Outer left cover for the back frame of a walking-assist device. Datum: the middle of the frame tube's back run, with heights from there.

- Tube 16 mm across: 88 mm straight to the left, then a bend forward of 100 mm radius and 47 mm straight. Bend and arm lie in a plane that falls 16° toward the front.
- Inner covers meet it on the tube's centre surface. Six 2.2 mm tapping screws come from the wearer's side: (24, -104), (76, -102), (20, 13.5), (76, 13.5), (127, -64) and (150, 9), along the tube and in height.
- A rear cover, 232 x 102 mm with 43 mm corners, is centred 48 mm below the datum and shared with the right half. Its edge lies on a ball of 371 mm radius that peaks 23 mm behind the tube's axis. It must not be pushed inward.
- A separate grip covers the arm's lower side, below a curve through 127 mm ahead and 31 down, 45 ahead and 3 down, 7 ahead and 54 down.
- A band closes the arm's front end. The arm is cut off there 112 mm ahead and 35 mm down, square to a line that falls 22° forward.
- 40 a year, dry use, no visible screws.

This is a thin, doubly curved skin with bosses inside, at 40 a year. Sintered PA12 makes it in one piece without a mould; paint finishes it.

The wall is 1.8 mm. Ribs of 3 mm seat on the tube, so pushes on the rear cover's upper edge go into the metal. Those on its lower edge go through the lower bosses into the inner cover. Six bosses of 5.5 mm have blind 1.8 mm pilot holes, 7.2 mm deep. The tapping screws cut their own thread there and nothing breaks through the visible face.

Round the rear opening I leave a ledge 4 mm wide and 2.8 mm thick, and the rear cover's edge ends 0.2 mm above it: a push closes that gap, and the ledge stops the cover. At the opening's upper outer corner the tube cuts into the ledge. A ledge all round would thin to 0.1 mm at its root there and be under 0.8 mm over some 10 mm, too thin to sinter. So I leave it out from 86 to 100 mm from the middle: its ends beside this break keep about 1.3 mm at the root, and the ledge on either side still stops the cover. The cover has 0.4 mm of gap all round, which doesn't take up the whole spread of sintered parts: at the usual 0.3%, the cover's end and the shell's edge beside it, both 116 mm from the middle, can each be 0.35 mm out, 0.7 mm together, before paint. So the parts must be tried together bare, and tight edges dressed until the gap shows. The same 0.4 mm parts the shell from the grip. At the middle of the back it stops 0.1 mm short, which leaves 0.2 mm between the two halves. The spread can close that too, so these edges are dressed in the same trial; then the halves don't fight each other when the screws are tightened.

CAD program (CadQuery, mm):

```python
"""Left shell. x runs back, y to the right, z up. The datum, the middle of the tube's back run, lies at (157, 0, 132), so heights here are 132 more than from the datum."""

import math
import cadquery as cq

CLEAR_WIDTH = 340
HINGE_A = 18  # with half the clear width, the arm's distance from the middle
HINGE_Y = CLEAR_WIDTH / 2 + HINGE_A
TUBE_RISE = 16
TUBE_D = 16
TUBE_BEND = 100
TUBE_END = 47
TUBE_X, TUBE_Z = 157, 132  # middle of the back run
TUBE_BACK = HINGE_Y - TUBE_BEND
BEND_END = TUBE_BACK + TUBE_BEND * math.pi / 2
WALL, SEAM = 1.8, 0.2
ARM_DROP = 3
BAND_AT = 14.5
BAND_W = 9
BAND_SKEW = 6
SHELL_ROWS = [
    (0, 12, 23.5, 15, 153, 96, 4.5, 3.6), (40, 12, 22, 15, 153, 97, 4.5, 3.6), (80, 12, 17.5, 17, 153, 101, 4.3, 3.4),
    (95, 12, 15.5, 20, 152.5, 104, 4.2, 3.2), (110, 12, 14, 28, 152, 108, 4, 3), (125, 12.5, 13, 44, 150.5, 112, 3.7, 2.8),
    (140, 13, 13, 63, 149, 115, 3.4, 2.7), (155, 13.5, 13.5, 78, 147, 117, 3.2, 2.7), (170, 14, 14, 86, 144.5, 117, 3, 2.7),
    (185, 14.5, 14.5, 90, 141, 116, 2.9, 2.8), (200, 15, 15, 91, 137, 114, 2.8, 2.8), (215, 15, 15, 89, 132, 110.5, 2.8, 2.8),
    (230, 15, 15, 85, 127, 106, 2.8, 2.8), (245, 15, 15, 80.6, 122.2, 101.4, 2.8, 2.8), (260, 15, 15, 76.4, 118, 97.2, 2.8, 2.8),
    (275, 15, 15, 72.3, 113.9, 93.1, 2.8, 2.8),
]
GRIP_LINE = [(30, 101), (48, 107), (70, 116), (94, 125), (112, 129), (128, 126), (140, 116), (148, 98), (150, 78)]
SHELL_SCREWS = [(24, 28), (76, 30), (20, 145.5), (76, 145.5), (127, 68), (150, 141), (176, 99), (222, 94.5)]  # along the tube, height
SADDLES = [44, 132, 238]  # ribs that clamp the tube
COVER_L, COVER_H, COVER_Z, COVER_CORNER = 232, 102, 84, 43
COVER_X = 189
COVER_CROWN = 380
COVER_SKIRT = 9
COVER_GAP, LEDGE_W, LEDGE_T = 0.4, 4, 3  # the cover's skirt ends SEAM above a ledge of the shells; LEDGE_T includes that gap
LEDGE_BREAK = 86, 100  # from the middle: here the tube would leave the upper ledge's root too thin to sinter
COVER_POSTS = [(-90, b * 32) for b in (-1, 1)]  # from the cover's middle
POST_FOOT = 156
BOARD_X = 152.5
BOARD_Z = 82
BOARD_HOLES = [(-50, b * 24) for b in (-1, 1)]
BACK_FACE = 144.5
BACK_SCREWS = [(-9, z) for z in (44, 119.5)]  # in the inner cover


def polar(r, degrees, centre=(0, 0)):
    return (centre[0] + r * math.cos(math.radians(degrees)), centre[1] + r * math.sin(math.radians(degrees)))


def rod(plane, d, z0, z1):
    """A cylinder on the plane's z, from z0 to z1."""
    return cq.Workplane(plane).workplane(offset=z0).circle(d / 2).extrude(z1 - z0)


def blend(rows, x):
    """The row at x, on curves that pass through the given rows and never overshoot them."""
    rates = [[(v - u) / (b[0] - a[0]) for u, v in zip(a, b)] for a, b in zip(rows, rows[1:])]
    slopes = [rates[0], *([2 * p * q / (p + q) if p * q > 0 else 0 for p, q in zip(a, b)] for a, b in zip(rates, rates[1:])), rates[-1]]
    k = min(max(sum(r[0] <= x for r in rows) - 1, 0), len(rows) - 2)
    h = rows[k + 1][0] - rows[k][0]
    t = (x - rows[k][0]) / h
    return [(1 + 2 * t) * (1 - t) ** 2 * a + t * (1 - t) ** 2 * h * p + t * t * (3 - 2 * t) * b + t * t * (t - 1) * h * q
            for a, b, p, q in zip(rows[k], rows[k + 1], slopes[k], slopes[k + 1])]


def steps(a, b, count):
    return [a + (b - a) * k / count for k in range(count + 1)]


def oval(plane, left, right, down, up, n_down, n_up, count=14):
    """A closed section about the plane's origin, in a lower and an upper half. n: 2 is an ellipse, 5 nearly square."""
    halves = []
    for way, high, n in ((-1, down, n_down), (1, up, n_up)):
        points = []
        for turn in steps(0, 180, count):
            x, y = polar(way, turn)
            size = (abs(x) ** n + abs(y) ** n) ** (1 / n)
            points.append(plane.toWorldCoords((x / size * (right if x > 0 else left), y / size * high, 0)))
        rise = plane.yDir * (way * high * math.pi / count)
        halves.append(cq.Edge.makeSpline(points, [rise, rise * -1], parameters=[float(k) for k in range(count + 1)], scale=False))
    return cq.Wire.assembleEdges(halves)


def thinned(rows, x, i, wall):
    """What a wall takes off column i of the rows at x: more where that side slopes."""
    return wall * math.hypot(1, (blend(rows, x + 1)[i] - blend(rows, x - 1)[i]) / 2)


TUBE = cq.Location((TUBE_X, 0, TUBE_Z), (0, 1, 0), -TUBE_RISE)  # in the frame's axes
BAND = TUBE * cq.Location((-TUBE_BEND - BAND_AT, -HINGE_Y, -ARM_DROP), (0, 1, 0), -BAND_SKEW)  # left; x runs up the arm


def on_tube(s):
    """The tube's middle and heading at s from the middle of the back, in the tube's axes; left is negative."""
    side, run = math.copysign(1, s), abs(s)
    turn = min(max(run - TUBE_BACK, 0) / TUBE_BEND, math.pi / 2)
    x, y = TUBE_BEND * (math.cos(turn) - 1) - max(run - BEND_END, 0), min(run, TUBE_BACK) + TUBE_BEND * math.sin(turn)
    return cq.Vector(x, side * y, 0), cq.Vector(-side * math.sin(turn), math.cos(turn), 0)


def station(s, height=0):
    """The frame's cross plane at s, in the frame's axes: x points away from the wearer, y up."""
    at, heading = on_tube(s)
    normal = cq.Vector(heading.y, -heading.x * math.cos(math.radians(TUBE_RISE)), 0).normalized()
    x, y, _ = (TUBE * cq.Location(at)).toTuple()[0]
    return cq.Plane((x, y, height), normal, normal.cross(cq.Vector(0, 0, 1)))


def outward(s, height):
    """A place on the shells' parting whose z points away from the wearer and whose y is up."""
    cross = station(s, height)
    return cq.Plane(cross.origin, cross.zDir * -1, cross.xDir)


def tube_body(d):
    """The tube's left arm, left bend and back run."""
    line = (
        cq.Workplane("XY")
        .moveTo(-TUBE_BEND - TUBE_END, -HINGE_Y)
        .lineTo(-TUBE_BEND, -HINGE_Y)
        .threePointArc(polar(TUBE_BEND, -45, (-TUBE_BEND, -TUBE_BACK)), (0, -TUBE_BACK))
        .lineTo(0, TUBE_BACK)
        .wire()
    )
    start = (-TUBE_BEND - TUBE_END, -HINGE_Y, 0)
    return cq.Workplane("YZ", origin=start).circle(d / 2).sweep(line, transition="transformed").val().moved(TUBE)


def shell_body(wall=0.0):
    """The skin of the whole U, or the room inside it."""
    sections, rows = [], [(-row[0], *row[1:]) for row in SHELL_ROWS[:0:-1]] + SHELL_ROWS
    for s in steps(rows[0][0], rows[-1][0], 36):
        _, inside, outside, bottom, top, widest, n_up, n_down = blend(rows, s)
        below, above = (thinned(rows, s, i, wall) for i in (3, 4))
        sections.append(oval(station(s, widest), inside - wall, outside - wall, widest - bottom - below, top - widest - above, n_down, n_up))
    return cq.Workplane(obj=cq.Solid.makeLoft(sections))


def within_parting():
    """All that lies on the wearer's side of the left shell's parting."""
    squash = TUBE_BEND * math.cos(math.radians(TUBE_RISE))
    return (
        cq.Workplane("XY")
        .moveTo(TUBE_X - squash - TUBE_END, -HINGE_Y)
        .lineTo(TUBE_X - squash, -HINGE_Y)
        .ellipseArc(squash, TUBE_BEND, 270, 360)
        .lineTo(TUBE_X, 0)
        .lineTo(TUBE_X - squash - TUBE_END, 0)
        .close()
        .extrude(200)
    )


def crown(drop):
    """The ball on which the rear cover lies, drop mm under its face."""
    return cq.Workplane(cq.Plane((COVER_X - COVER_CROWN, 0, COVER_Z), (-1, 0, 0), (0, 0, 1))).sphere(COVER_CROWN - drop)


def cover_prism(grow):
    return (
        cq.Workplane("YZ", origin=(TUBE_X - 10, 0, COVER_Z))
        .rect(COVER_L + 2 * grow, COVER_H + 2 * grow)
        .extrude(60)
        .edges("|X")
        .fillet(COVER_CORNER + grow)
    )


def grip_prism(grow):
    """The grey grip's share of the left arm, seen from the side."""
    (x0, _), (x1, z1) = GRIP_LINE[0], GRIP_LINE[-1]
    return (
        cq.Workplane("XZ", origin=(0, -250, 0))
        .spline([(x + grow * (z < 120 < x), z + grow * (z > 90)) for x, z in GRIP_LINE])
        .lineTo(x1 - 14 + grow, z1 - 24)
        .lineTo(x0, z1 - 24)
        .close()
        .extrude(-150)
    )


screws = [outward(-s, z) for s, z in SHELL_SCREWS]
saddles = []
for s in SADDLES:
    at, heading = on_tube(-s)
    saddles.append(cq.Plane(TUBE * cq.Location(cq.Plane(at, heading, cq.Vector(0, 0, 1)))))

# the room inside, less the cover's ledge, the bosses and the saddles
room = shell_body(WALL)
room = room.cut(cover_prism(COVER_GAP + WALL + SEAM).cut(cover_prism(-LEDGE_W - 1)).cut(crown(COVER_SKIRT + LEDGE_T)))
for screw in screws:
    room = room.cut(rod(screw, 7.5, -30, -0.5)).cut(rod(screw, 5.5, -1, 30))
for saddle in saddles:
    room = room.cut(cq.Workplane(saddle).box(3, 60, TUBE_D + 5))
room = room.cut(cq.Workplane("YZ", origin=(BOARD_X - 15, 0, BOARD_Z)).pushPoints(BOARD_HOLES).circle(3.5).extrude(15))
room = room.cut(cq.Workplane("YZ", origin=(BACK_FACE, 0, 0)).pushPoints(BACK_SCREWS).circle(3.5).extrude(11))
room = room.cut(cq.Workplane("YZ", origin=(POST_FOOT - 20, 0, COVER_Z)).pushPoints(COVER_POSTS).circle(4.5).extrude(20))

shell = shell_body().cut(room).cut(tube_body(TUBE_D))
for saddle in saddles:  # their mouths are eased, so that each shell goes on in one move
    shell = shell.cut(cq.Workplane(saddle).box(4, 8, TUBE_D + 1.5))
shell = shell.cut(
    cq.Workplane(cq.Plane(BAND * cq.Location((-40, 0, 0)))).box(40 + WALL - BAND_W / 2, 60, 80, centered=(False, True, True))
)

# left and right shell meet in the middle of the back
shell = shell.intersect(cq.Workplane("XY", origin=(0, -250, 0)).box(250, 250 - SEAM / 2, 200, centered=False))
shell = shell.cut(within_parting())
for screw in screws:
    shell = shell.cut(rod(screw, 1.8, 0, 7.2))

# room for the grip and the rear cover
start, end = LEDGE_BREAK
ledge_break = cq.Workplane("XY", origin=(TUBE_X, -end, TUBE_Z - 20)).box(40, end - start, 40, centered=False)
shell = shell.cut(grip_prism(SEAM * 2))
shell = shell.cut(cover_prism(COVER_GAP).cut(crown(COVER_SKIRT + SEAM).cut(ledge_break)))
shell = shell.cut(cover_prism(-LEDGE_W).cut(crown(COVER_SKIRT + LEDGE_T + 1)))

result = shell
```
